- A rocking shaft that turns an air cylinder's push into pressure on a pallet at two points. Datum: z = 0 at its middle.
- Crank at z = 0: bore 17, 10 thick. The cylinder pushes on it with 402 N at 68 mm, giving 27 N m.
- Levers centred at z = ±150: bore 15, 12 thick. Each presses with about 165 N, 82.5 mm from the axis; both point the same way.
- The crank points 168.3° round from the levers. All three have keyways for 5 x 5 x 12 keys.
- Bearings 6002 (15 x 32 x 9) from 100 to 109 each side, pushed on from the ends. They also hold the shaft endwise.
- It swings about 20° every few seconds. 40 a year.

The crank sits between the bearings and the levers outside them, so the shaft steps down once each way: 17 mm over the middle 200, then 15 out to ±160. The 1 mm shoulders at ±100 locate the bearings. Their seats are 15.01 for a light press; beyond them the shaft is 14.98, so a bearing slides over the ends freely.

Torque can't rest on clamping alone, and the angle between crank and levers must not drift, so three keyways are milled, 3 mm deep, the crank's 168.3° round from the other two.

Closed, the shaft bends most at the crank: 402 x 209/4 less 165 x 45.5 gives 13.5 N m. Taken as only 14 mm round under the keyway, that is 50 MPa, easy for C45. Half the torque twists each side by about 0.3 mm at the lever's contact, which helps both levers to press. It is turned from bar.

The part in build123d (millimetres):

```python
"""Lock shaft."""

import math
from build123d import *

PIVOT_SPAN = 300
LOCK_Y = -55
LOCK_D = 17
LOCK_END = 160
BLOCK_AT = 100
LOCK_BORE = 15
LOCK_BEARING_W = 9
KEY = 5
KEY_L = 12
KEY_DEPTH = 3
CRANK_DROP = 68
CRANK_SLOT = 69
STROKE = 25
ROD_OUT = 7
ROD_NUT = 5
CLEVIS_L = 40
HANGER_T = 12
CLEVIS_Y = HANGER_T / 2 - ROD_OUT - ROD_NUT - CLEVIS_L
SEAT_STROKE = STROKE - 2  # the followers seat before the piston does, and press with 330 N
PIN_OPEN, PIN_SEATED, PIN_FREE = (out - CLEVIS_Y + LOCK_Y for out in (0, SEAT_STROKE, STROKE))  # the clevis pin, outward from the shaft
SLOT_OPEN, SLOT_FREE = (math.degrees(math.atan(pin / CRANK_DROP) - math.asin(PIN_SEATED / math.hypot(pin, CRANK_DROP))) for pin in (PIN_OPEN, PIN_FREE))
SLOT_SKEW = math.degrees(math.asin(PIN_SEATED / CRANK_SLOT))
LOCK_SWING = -SLOT_OPEN
CRANK_LEAN = LOCK_SWING - SLOT_SKEW
LEAD_IN = 0.5
FIT = 0.04
SHAFT_PRESS = 0.01
X = Vector(1, 0, 0)
Y = Vector(0, 1, 0)


def facing(at, z_dir, x_dir=None):
    return Plane(origin=at, x_dir=x_dir, z_dir=z_dir).location


def slots(points, length, width, plane=Plane.XY):
    """Slots that lie along the plane's y."""
    with BuildSketch(plane) as sketch:
        with Locations(*points):
            SlotOverall(length, width, rotation=90)
    return sketch.sketch


def end_edges(part):
    circles = part.edges().filter_by(GeomType.CIRCLE).group_by(Axis.Z)
    return circles[0] + circles[-1]


LOCK_KEYS = [(-PIVOT_SPAN / 2, LOCK_BORE, LOCK_SWING), (PIVOT_SPAN / 2, LOCK_BORE, LOCK_SWING), (0, LOCK_D, 180 + CRANK_LEAN)]  # z, seat, turn from +y


def key_seat(z, diameter, turn):
    """The floor of a keyway in the lock shaft; its y runs along the shaft."""
    return Rot(0, 0, turn) * facing((0, diameter / 2 - KEY_DEPTH, z), Y, X)


LEVER_SEAT = LOCK_BORE - FIT / 2  # the bearings pass over it

with BuildPart() as shaft:
    Cylinder(LEVER_SEAT / 2, 2 * LOCK_END)
    chamfer(end_edges(shaft), 2 * LEAD_IN)
    Cylinder((LOCK_BORE + SHAFT_PRESS) / 2, 2 * (BLOCK_AT + LOCK_BEARING_W))
    Cylinder(LOCK_D / 2, 2 * BLOCK_AT)
    for key in LOCK_KEYS:
        extrude(slots([(0, 0)], KEY_L, KEY, Plane(key_seat(*key))), amount=KEY, mode=Mode.SUBTRACT)

result = shaft.part
```
